Ten ribs per cart hold up the outer strip of a load deck, beyond the main beams. Sizes count outward from the beam's side and down from the deck's underside.

- Inner end: welded to a beam web 110 mm deep. A flange at the web's foot projects 10 mm.
- Outer end: welded to a side sill 219.5 mm away. The sill is 90 mm deep for most of its length but only 49 mm at the rib nearest its tapered end. All ribs are to be alike.
- Top: welded to the deck.
- The seams joining deck, web, flange and sill run unbroken past the rib.
- Worst load: 15.3 kN down, centred 170 mm from the beam.
- Hands can reach the lower edge when the cart is lifted.
- 300 a year, painted with the frame.

Treat the rib as a bracket that carries the whole load alone, without help from sill or deck. The moment at the beam is 15.3 kN × 170 mm = 2.6 kN m.

The root is 98 mm deep, which stops 12 mm short of the web's foot and leaves room for the flange seam. Both upper corners are cut off by 12 mm to pass the deck's seams, so 86 mm of height remains at the weld. In 12 mm plate that gives 2.6 kN m / (12 × 86²/6) = 176 MPa, below the 235 of plain S235.

The moment falls toward the sill, so the lower edge rises to a tip 45 mm deep. That also fits the shallowest sill, and one shape serves all ten places. It is a flat laser-cut part, and only the sloping lower edge is ground, since the others disappear in welds.

The part in CadQuery (millimetres):

```python
"""Outrigger."""

import cadquery as cq

FLANGE_H = 15  # of the wheels
RAIL = FLANGE_H  # level of the rail heads
DECK_TOP = RAIL + 200
UNDERSIDE = RAIL + 50
HEAVY = 20
MEDIUM = 12
EDGE_BREAK = 0.5  # ground at 45 degrees on the cut edges that a hand meets
DECK_UNDER = DECK_TOP - HEAVY
BEAM_X = 300
BEAM_W = 120
BEAM_OUT = BEAM_X + BEAM_W / 2
WEB_LOW = UNDERSIDE + HEAVY
WEB_H = DECK_UNDER - WEB_LOW
OUTRIGGER_TIP, SNIPE = 45, 12
RAIL_CENTRES, RAIL_HEAD, SIDE_PLAY = 1050, 50, 5
TREAD_W = 65
FLANGE_T = 20
WHEEL_HALF = (TREAD_W + FLANGE_T) / 2
WHEEL_X = (RAIL_CENTRES - RAIL_HEAD) / 2 - SIDE_PLAY - FLANGE_T + WHEEL_HALF
CHEEK_IN = 62
SILL_X = WHEEL_X + CHEEK_IN


root, length = WEB_H - SNIPE, SILL_X - BEAM_OUT
rib = (
    cq.Workplane("XY")
    .polyline([(0, -root), (length, -OUTRIGGER_TIP), (length, 0), (0, 0)])
    .close()
    .extrude(MEDIUM)
    .edges("|Z and >Y")
    .chamfer(SNIPE)
    .faces("|Z")
    .edges("<Y")
    .chamfer(EDGE_BREAK)
)

result = rib
```
